- Insulates one coil side from the laminated steel core of a small motor's stator.
- Slot, measured from the motor's axis: 4.45 mm wide at radius 49.5, sides opening at 10° to each other, round bottom of radius 3.48 centred at radius 64. A 2.4 mm mouth opens to the bore.
- The core is 70 mm long, with sharp edges at both ends where the wires turn.
- Wires enter through the mouth: at most 98 turns of 0.75 mm, or 43 mm² of bare copper.
- A separate closing strip then slides in along the slot and must overlap this part between radii 51 and 55.
- Up to 450 V to the core; 130 °C; varnished in place.
- 720,000 a year.

The liner has to insulate without taking the copper's room. The slot is about 102 mm² in section. Polyester film 0.25 mm thick takes about 10 of that, so the fullest slot is still under half copper. Film of this thickness withstands far more than 450 V and suits 130 °C.

The section is a U that follows the slot's sides and round bottom and stays open toward the bore, so the wires can drop in. Its legs run up to radius 49.5, past the closing strip's legs, and leave no bare steel between the two.

I make it 76 mm long. The 3 mm cuff at each end keeps the wires off the core's sharp edge where they turn. The film is cut to length and folded hot over a mandrel of the slot's shape, so it holds that shape while it is pushed in. One constant section serves every slot.

The part in build123d (millimetres):

```python
"""Slot liner."""

from math import copysign, cos, radians, sin
from build123d import *

CORE_L = 70
SLOTS = 36
TOOTH = 4.2
SLOT_TOP = 49.5
SLOT_END = 64
SLOT_LEAN = radians(180 / SLOTS)
LINER_T = 0.25
CUFF = 3


def slot_radius(centre, inset=0):
    return centre * sin(SLOT_LEAN) - TOOTH / 2 - inset


def slot(top, inset=0, centre=SLOT_END):
    """The room between two parallel teeth, cut square at top and round about centre."""
    r = slot_radius(centre, inset)
    mouth = slot_radius(top, inset) / cos(SLOT_LEAN)
    x, y = centre - r * sin(SLOT_LEAN), r * cos(SLOT_LEAN)
    sides = Wire.make_polygon([(x, y), (top, mouth), (top, -mouth), (x, -y)], close=False)
    face = Face(Wire([*sides.edges(), Edge.make_three_point_arc((x, -y), (centre + copysign(r, centre - top), 0), (x, y))]))
    return face if face.normal_at().Z > 0 else -face


with BuildPart() as liner:
    with BuildSketch():
        add(slot(SLOT_TOP))
        add(slot(SLOT_TOP - 1, LINER_T), mode=Mode.SUBTRACT)
    extrude(amount=CORE_L + 2 * CUFF)

result = liner.part
```
